Two short posts, front and rear, hold up the left side of a drive housing on a laboratory cabinet. Each stands on a 25 mm wide frame rail and ends 325 mm higher, under a plate that carries an analyzer. Its share is 200 N. A 25 mm square rail is welded to its inner side, flush with the top.

Heights from the foot: a sheet wall and the blocks of a clear hood are fixed to the left face, on its centreline, by M4 screws at 29, 47, 172, 295 and 313 mm. At the front post only, two tabs add M4 screws at 105 and 239 mm. At the rear post only, a cover takes M4 screws in the rear face, 4.3 mm right of centre, at 77 and 267 mm.

Sheets must lie flat on the faces, and the covers come off for service. The frame is welded and powder coated. 240 a year.

Strength hardly matters here: 200 N on the 135 mm² of a 25 x 25 x 1.5 mm tube is 1.5 MPa. The neighbours' 25 mm width and the nine screw places settle the section. S235 tube sawn to 325 mm welds squarely to both rails.

The wall is too thin for threads that are used again and again, so every place gets a steel rivet nut. Its hole is 6 mm, sunk 0.5 mm so that the head lies flush and the sheets stay flat. An M4 nut reaches 6.2 mm behind the wall, and the tube is 22 mm clear inside.

Front and rear posts need different holes. Drilling all nine in both, seven in the left face and two in the rear, costs two spare holes in each post and leaves one part, one jig and no way to mix them up.

The model, in build123d:

```python
"""Housing post."""

from build123d import *

RIVET_NUT = {4: (6, 4.5, 6.2), 5: (7, 5.5, 7.4), 8: (11, 8, 10.5)}  # hole, thread's length, length behind the sheet once set
HALF_W = 460
HEIGHT = 908
SKIN = 1.2
FRAME_TOP = 563
TOP_T = 20
TOP_Z = HEIGHT - TOP_T
TABS_Z = (668, 802)
TUBE, TUBE_WALL, TUBE_R = 25, 1.5, 3
FRAME_X = HALF_W - SKIN - TUBE / 2
COVER_SCREW_X = 442
COVER_SCREW_OFF = FRAME_X - COVER_SCREW_X
UPPER_COVER_SCREWS_Z = (640, 830)
BLOCKS_Z = (601, 867)
BLOCK_SCREW_Z = 9
WALL_SCREW_Z = 735
UP = (Align.CENTER, Align.CENTER, Align.MIN)
PX = (1, 0, 0)
NY = (0, -1, 0)


def facing(point, way):
    return Plane(point, z_dir=way).location


def drill(points, way, d, depth):
    with Locations(*[facing(p, way) for p in points]):
        Cylinder(d / 2, depth, align=UP, mode=Mode.SUBTRACT)


def rivet_holes(points, way, m, wall):
    """Holes for rivet nuts, sunk so that the heads lie flush."""
    d = RIVET_NUT[m][0]
    drill(points, way, d, wall)
    with Locations(*[facing(p, way) for p in points]):
        Cone(d / 2 + 0.5, d / 2, 0.5, align=UP, mode=Mode.SUBTRACT)


def sweep_section(section, plane, start, end, mode=Mode.ADD):
    """Extrudes a sketch along a plane's normal from start to end."""
    extrude(plane.offset(start) * section, amount=end - start, dir=plane.z_dir, mode=mode)


def frame_tube(plane, start, end):
    with BuildSketch() as section:
        RectangleRounded(TUBE, TUBE, TUBE_R)
        RectangleRounded(TUBE - 2 * TUBE_WALL, TUBE - 2 * TUBE_WALL, TUBE_R - TUBE_WALL, mode=Mode.SUBTRACT)
    sweep_section(section.sketch, plane, start, end)


WALL_SCREWS_Z = [WALL_SCREW_Z] + [z + s * BLOCK_SCREW_Z for z in BLOCKS_Z for s in (-1, 1)]
POST_WALL_HOLES = [(-TUBE / 2, 0, z - FRAME_TOP) for z in (*WALL_SCREWS_Z, *TABS_Z)]
POST_COVER_HOLES = [(COVER_SCREW_OFF, TUBE / 2, z - FRAME_TOP) for z in UPPER_COVER_SCREWS_Z]

with BuildPart() as part:
    frame_tube(Plane.XY, 0, TOP_Z - FRAME_TOP)
    rivet_holes(POST_WALL_HOLES, PX, 4, TUBE_WALL)
    rivet_holes(POST_COVER_HOLES, NY, 4, TUBE_WALL)

result = part.part
```
